- The cross shaft of a robot's wrist: it carries the hand and is turned by a worm wheel that must slip at 3.5 N m.
- Datum: middle of the fork, Z along the shaft.
- Bearings: 15 × 24 × 5 outward from z = −24.3; 8 × 16 × 5 outward from z = 24.3.
- Encoder ring: bore 18.06, from z = −19.5 to −18.
- Bronze wheel: bore 15, z = 12 to 18, free to turn. It is squeezed between the shaft and a 23 mm disc, 2 thick, whose 10 mm hole has flats 8.36 apart. Then come a disc spring (20 × 10.2, 1.29 high, 1,200 N) and a nut M10 × 0.75, 2.5 thick.
- The hand's neck arrives along +X: 18 mm with flats 15.94 apart, then an 11.98 mm tail with an M12 × 1 nut behind, 14 across flats. The flats carry the hand's roll torque. A cable runs through the neck.
- 20 a year, weight matters.

One turned piece of 6061-T6 does three jobs: axle, clutch face and socket for the hand. The body is 23 mm in diameter, so its end face at z = 12 matches the disc. Wheel, disc, spring and nut slide on from the thin end.

Two faces at friction 0.15, with 1,200 N on a mean radius of 9.5 mm, give 2 × 0.15 × 1,200 × 0.0095 = 3.4 N m, close to the target; the nut trims it. The 14.97 mm wheel seat ends 0.3 mm inside the wheel, so the disc presses on bronze and never on the shaft. Beyond it, a 9.98 mm stub has flats 8.2 mm apart to drive the disc.

For the neck there is a 12 mm reamed cross hole, with 5.5 mm of metal on each side. A 16 mm slot at x = 7 grips the neck's flats, and a flat at x = −8 seats the nut.

The bare aluminium face slips under the bronze wheel only at overload, and in grease. Whether it galls is to be tested.

The part in CadQuery (millimetres):

```python
"""Wrist shaft."""

import cadquery as cq

EDGE = 0.3  # chamfer on turned edges
BEARING_6802_BORE, BEARING_6802_WIDTH = 15, 5
BEARING_688_BORE = 8
READER = (8, 16, 4)  # reader of a magnetic ring: radial, tangential, high
READER_GAP = 0.8
RING_THICK = 1.5
WORM_HEIGHT = 9.3
WORM_WHEEL_LOW, WORM_WHEEL_HIGH = WORM_HEIGHT - 3, WORM_HEIGHT + 3
WHEEL_BORE = 15
CLUTCH_D = 23
CLUTCH_FLATS = 8.2
CLUTCH_NUT_D = 10
CLUTCH_STUB = WORM_WHEEL_LOW + 0.3  # the wheel's seat ends inside the wheel, so that the disc bears on the wheel alone
CLUTCH_SEAT = WHEEL_BORE - 0.03
FORK_PLATE = (WORM_HEIGHT + 15, WORM_HEIGHT + 21)
WRIST_BODY = CLUTCH_D
NECK_D = 18
NECK_TAIL = 12
NECK_SEAT = 7
NECK_FLAT = 8  # the neck's two flats lie in a slot of the wrist shaft, and carry the hand's roll torque
NUT_SEAT, NUT_FLAT = -8, 10.5  # a flat behind the shaft, and half its length
WRIST_RING = -FORK_PLATE[0] + READER[2] + READER_GAP
WRIST_JOURNAL = FORK_PLATE[0] + BEARING_6802_WIDTH - 0.2

# steps (diameter, from, to, chamfered ends)
WRIST_SHAFT = [
    (BEARING_6802_BORE, -WRIST_JOURNAL, -FORK_PLATE[0], "<Z"),
    (NECK_D, -FORK_PLATE[0], WRIST_RING + RING_THICK, "<Z"),
    (WRIST_BODY, WRIST_RING + RING_THICK, FORK_PLATE[0] - WORM_WHEEL_HIGH, "<Z or >Z"),
    (CLUTCH_SEAT, FORK_PLATE[0] - WORM_WHEEL_HIGH, FORK_PLATE[0] - CLUTCH_STUB, ">Z"),
    (CLUTCH_NUT_D - 0.02, FORK_PLATE[0] - CLUTCH_STUB, FORK_PLATE[0], ">Z"),
    (BEARING_688_BORE, FORK_PLATE[0], WRIST_JOURNAL, ">Z"),
]


def block(x, y, z):
    return cq.Workplane("XY", origin=(x[0], y[0], z[0])).box(x[1] - x[0], y[1] - y[0], z[1] - z[0], centered=False)


shaft = cq.Workplane("XY")
for d, low, high, ends in WRIST_SHAFT:
    step = cq.Workplane("XY", origin=(0, 0, low)).circle(d / 2).extrude(high - low)
    step = step.faces(ends).edges().chamfer(EDGE)
    shaft = shaft.union(step) if shaft.objects and low > -WRIST_JOURNAL else step

clutch_flats = (
    cq.Workplane("XY", origin=(0, 0, FORK_PLATE[0] - CLUTCH_STUB))
    .pushPoints([(-0.75 * CLUTCH_FLATS, 0), (0.75 * CLUTCH_FLATS, 0)])
    .rect(CLUTCH_FLATS / 2, 2 * CLUTCH_FLATS)
    .extrude(CLUTCH_STUB)
)
neck_bore = cq.Workplane("YZ", origin=(NECK_SEAT, 0, 0)).circle(NECK_TAIL / 2).extrude(NUT_SEAT - NECK_SEAT)
bore_mouth = cq.selectors.BoxSelector(
    (NECK_SEAT - 0.1, -NECK_SEAT, -NECK_SEAT), (NECK_SEAT + 0.1, NECK_SEAT, NECK_SEAT), boundingbox=True
)

result = (
    shaft
    .cut(block((NECK_SEAT, 20), (-20, 20), (-NECK_FLAT, NECK_FLAT)))
    .cut(block((-20, NUT_SEAT), (-20, 20), (-NUT_FLAT, NUT_FLAT)))
    .cut(clutch_flats)
    .cut(neck_bore)
    .edges(bore_mouth)
    .chamfer(EDGE)
)
```
